- Job: lift 44 m³/h of clean water by 7.3 m at 1,750 rpm, in a heating or cooling pump.
- Datum: the middle plane of the wheel; forward is toward the inlet.
- Rotation: counterclockwise, seen from the inlet.
- Shaft: 22.2 mm seat, 4.76 mm square key, 2.1 mm proud. A 34 mm washer clamps the hub 1 mm forward.
- Shaft sleeve: 31.75 mm outside, ends 23 mm back. It must seal in the hub with a 1.5 mm O-ring.
- Seal spring: bears on the hub 30 mm back.
- Two wear rings, 88.35 mm bore as fitted: 22 to 35 mm forward and 17 to 30 mm back.
- Inlet bore: 76.2 mm.
- Room: 165 mm bore; walls 17 mm back at the rear ring, and 17 mm forward at the rim, rising to 22 mm at the front ring.
- Torque 8.1 N m, peak 24 N m. Water up to 110 °C.
- Water that passes the rear ring must return to the inlet.
- 3,000 a year.

At 155 mm and 1,750 rpm the tip runs at 14.2 m/s, so u²/g is 20.6 m. I expect about 0.355 of that at the working flow, or 7.3 m, to be tested.

The wheel is bronze CuSn12, which does not rust in hot water. It is sand cast round one core that forms the eye and all passages. The core reaches 160 mm, and turning trims the rim to 155.

Six backward-curved vanes, 4 mm thick at 22 degrees, stand between two shrouds of about 4 mm. The passages are 16 mm wide near the rim, and the eye is 76 mm to match the inlet.

A skirt of 88 mm on each side runs in its wear ring with 0.175 mm a side. Six 6 mm holes through the back shroud return the leakage to the eye.

The hub has a 32 mm socket with an O-ring groove for the sleeve. At peak torque the key presses with 24 / 0.0111 = 2,160 N on about 44 mm² of hub, or 49 MPa.

The part in build123d (millimetres):

```python
"""Impeller. Enclosed, with backward-curved vanes, a skirt at each side and balance holes. Its origin lies midway between the shrouds."""

import functools
import math
from build123d import *

IMPELLER_D, VANE_WIDTH, SHROUD, EYE_D = 155, 16, 4, 76
UNTRIMMED_D, SHROUD_RISE = 160, 5
VANES, VANE_THICK, VANE_ANGLE, VANE_START_R, VANE_TOP_X = 6, 4, 22, 33, 24
VANE_ROOT, VANE_END_R = 1.5, 76
SKIRT_D, SKIRT_END_X, BACK_SKIRT_END_X = 88, 35, -28
HUB_D, HUB_BACK_X, HUB_NOSE_X = 38, -30, 1
BALANCE_HOLE, BALANCE_CIRCLE = 6, 56
IMPELLER_SEAT_D = 22.225
KEY_SIDE = 4.76
KEYSEAT_R = 8.47
KEYWAY_R = KEYSEAT_R + KEY_SIDE + 0.3
SLEEVE_D = 31.75
SLEEVE_GROOVE_WIDE = 2.2
SLEEVE_GROOVE_DEEP = 1.2
SLEEVE_NOSE_X, HUB_SOCKET_D, HUB_GROOVE_X = -23, 32, -27  # the sleeve seals in the impeller's hub and keeps the shaft dry
NOSE_WASHER_D = 34
SLIP = 0.04
SEAT = (Align.CENTER, Align.CENTER, Align.MIN)


def polar(radius, angle):
    return radius * math.cos(math.radians(angle)), radius * math.sin(math.radians(angle))


def pattern(count, first):
    """Angles at even steps round the axis."""
    return [first + k * 360 / count for k in range(count)]


def outline(corners, plane=Plane.XZ):
    """A face through corners (u, v) or (u, v, radius). On the default plane they are (r, z), to be revolved about Z."""
    with BuildSketch() as sketch:
        with BuildLine():
            Polyline(*[corner[:2] for corner in corners], close=True)
        make_face()
        for u, v, radius in [corner for corner in corners if len(corner) == 3]:
            fillet(sketch.vertices().sort_by_distance((u, v, 0))[0], radius)
    face = sketch.face()
    return plane * (face if face.normal_at().Z > 0 else -face)


BALANCE_ANGLES, VANE_ANGLES = pattern(VANES, 0), pattern(VANES, 180 / VANES)


@functools.cache
def impeller_passages():
    """The cored room in the impeller: the eye, and the passages between the vanes."""
    tip, half, eye, hub = UNTRIMMED_D / 2, VANE_WIDTH / 2, EYE_D / 2, HUB_D / 2
    back = -half - SHROUD
    wrap = lambda r: -math.degrees(math.log(r / VANE_START_R) / math.tan(math.radians(VANE_ANGLE)))
    with BuildPart() as passages:
        revolve(outline([(tip, -half), (tip, half), (eye, half + SHROUD_RISE, 11), (eye, SKIRT_END_X), (0, SKIRT_END_X), (0, HUB_NOSE_X),
                         (NOSE_WASHER_D / 2 + 0.5, HUB_NOSE_X), (hub + 7, -half, 14)]), Axis.Z)
        with BuildSketch(mode=Mode.PRIVATE) as vane:  # a logarithmic spiral with round ends
            camber = Edge.make_spline([Vector(*polar(r, wrap(r))) for r in (*range(VANE_START_R, VANE_END_R - 3, 6), VANE_END_R)])
            flanks = [[camber @ (k / 10) + (camber % (k / 10)).cross(Vector(0, 0, way * VANE_THICK / 2)) for k in range(11)] for way in (1, -1)]
            with BuildLine():
                for flank in flanks:
                    Spline(*flank)
                ThreePointArc(flanks[0][0], camber @ 0 - camber % 0 * (VANE_THICK / 2), flanks[1][0])
                ThreePointArc(flanks[0][-1], camber @ 1 + camber % 1 * (VANE_THICK / 2), flanks[1][-1])
            make_face()
        with BuildSketch(Plane.XY.offset(back)):
            with PolarLocations(0, VANES, VANE_ANGLES[0]):
                add(vane.sketch)
        extrude(amount=VANE_TOP_X - back, dir=(0, 0, 1), mode=Mode.SUBTRACT)
        fillet(passages.edges(Select.NEW), VANE_ROOT)
    return passages.part


IMPELLER_POCKET = [(HUB_D / 2, HUB_BACK_X), (HUB_D / 2 + 0.5, -VANE_WIDTH / 2 - SHROUD, 3), (SKIRT_D / 2 - 6, -VANE_WIDTH / 2 - SHROUD, 3),
                   (SKIRT_D / 2 - 5, BACK_SKIRT_END_X)]

tip, half, skirt = IMPELLER_D / 2, VANE_WIDTH / 2, SKIRT_D / 2
back, bore, socket = -half - SHROUD, IMPELLER_SEAT_D / 2, HUB_SOCKET_D / 2
with BuildPart() as impeller:
    revolve(outline([(bore, SLEEVE_NOSE_X + 0.5), (bore + 0.5, SLEEVE_NOSE_X), (socket, SLEEVE_NOSE_X),
                     (socket, HUB_BACK_X + 0.3), (socket + 0.3, HUB_BACK_X), *IMPELLER_POCKET,
                     (skirt - 0.7, BACK_SKIRT_END_X), (skirt, BACK_SKIRT_END_X + 0.7), (skirt, back, 2),
                     (tip, back), (tip, half + SHROUD), (skirt, half + SHROUD + SHROUD_RISE, 4), (skirt, SKIRT_END_X - 0.7),
                     (skirt - 0.7, SKIRT_END_X), (bore, SKIRT_END_X)]), Axis.Z)
    add(impeller_passages(), mode=Mode.SUBTRACT)
    with Locations((0, 0, HUB_GROOVE_X)):  # the O-ring's groove
        Cylinder(SLEEVE_D / 2 + SLEEVE_GROOVE_DEEP, SLEEVE_GROOVE_WIDE, mode=Mode.SUBTRACT)
    with Locations((0, 0, HUB_BACK_X)):
        Box(KEYWAY_R, KEY_SIDE + SLIP, HUB_NOSE_X - HUB_BACK_X, align=(Align.MIN, Align.CENTER, Align.MIN), mode=Mode.SUBTRACT)
        with PolarLocations(BALANCE_CIRCLE / 2, VANES, BALANCE_ANGLES[0]):
            Cylinder(BALANCE_HOLE / 2, -HUB_BACK_X, align=SEAT, mode=Mode.SUBTRACT)

result = impeller.part
```
